- End pivot of a light link that keeps a gripping pad upright.
- Datum: the outer face of the steel plate that carries the peg. Some of these plates are 4 thick, some 6; one peg must suit both, and nothing may stand out behind.
- A soft polyurethane bush sits on the peg: bore 8.2, outside 16, length 6. The link is squeezed on the bush.
- The link turns through about 80° and carries only the pad's weight, about 1.5 kg, and shaking.
- The bush must be easy to replace outdoors.
- Four per product, so 120 a year.

With so little load, the bush's bore sets the size: an 8 mm peg of bright S355 bar, used at its full diameter, so only the groove and the ends are turned.

It reaches 4 mm into its plate. That is flush with the back of the thinner plate and still inside the thicker one, so a single peg serves both and is welded in. The weld has to lie at the back, since the bush sits only 0.25 from the plate's front. In the thicker plate it fills the 2 mm behind the peg. In the thinner one a square end, flush with the back, would leave it no room: the bead would stand out, or be ground away when it is dressed. So the peg's inner end has a bevel of 1.5 x 45° to take the weld, which is then dressed flush.

In front, 6.5 mm of plain peg takes the 6 mm bush with 0.25 of play at each end. A groove 7 across and 0.95 wide holds an E-clip, which keeps the bush on and comes off with a screwdriver. The peg runs 4 mm past the plain length to support the groove, and a 0.5 chamfer leads the soft bush on.

The model, in CadQuery:

```python
"""Guide peg."""

import cadquery as cq

GUIDE_T = 4
GUIDE_BUSH = (8.2, 16, 6)
PEG_D = 8
PEG_CLIP = 7
PEG_BEVEL = 1.5  # on the inner end
END_PLAY = 0.25
EDGE = 0.5  # lead-in on turned ends
CLIPS = {7: (14, 0.9), 10: (20, 1.2), 12: (23, 1.3), 19: (37, 1.75)}
CLIP_PLAY, CLIP_END = 0.05, 4  # in the groove; from the groove to the pin's end
PEG_GRIP = GUIDE_BUSH[2] + 2 * END_PLAY
PEG_GROOVE, PEG_END = PEG_GRIP + CLIPS[PEG_CLIP][1] + CLIP_PLAY, PEG_GRIP + CLIP_END


def half_section(*corners):
    """The half section of a turned piece, from (diameter, z) corners."""
    return cq.Workplane("XZ").polyline([(d / 2, z) for d, z in corners]).close()


peg = (
    half_section(
        (0, -GUIDE_T),
        (PEG_D, -GUIDE_T),
        (PEG_D, PEG_GRIP),
        (PEG_CLIP, PEG_GRIP),
        (PEG_CLIP, PEG_GROOVE),
        (PEG_D, PEG_GROOVE),
        (PEG_D, PEG_END),
        (0, PEG_END),
    )
    .revolve(360, (0, 0, 0), (0, 1, 0))
    .faces(">Z")
    .edges()
    .chamfer(EDGE)
    .faces("<Z")
    .edges()
    .chamfer(PEG_BEVEL)  # takes the weld, which is dressed flush
)

result = peg
```
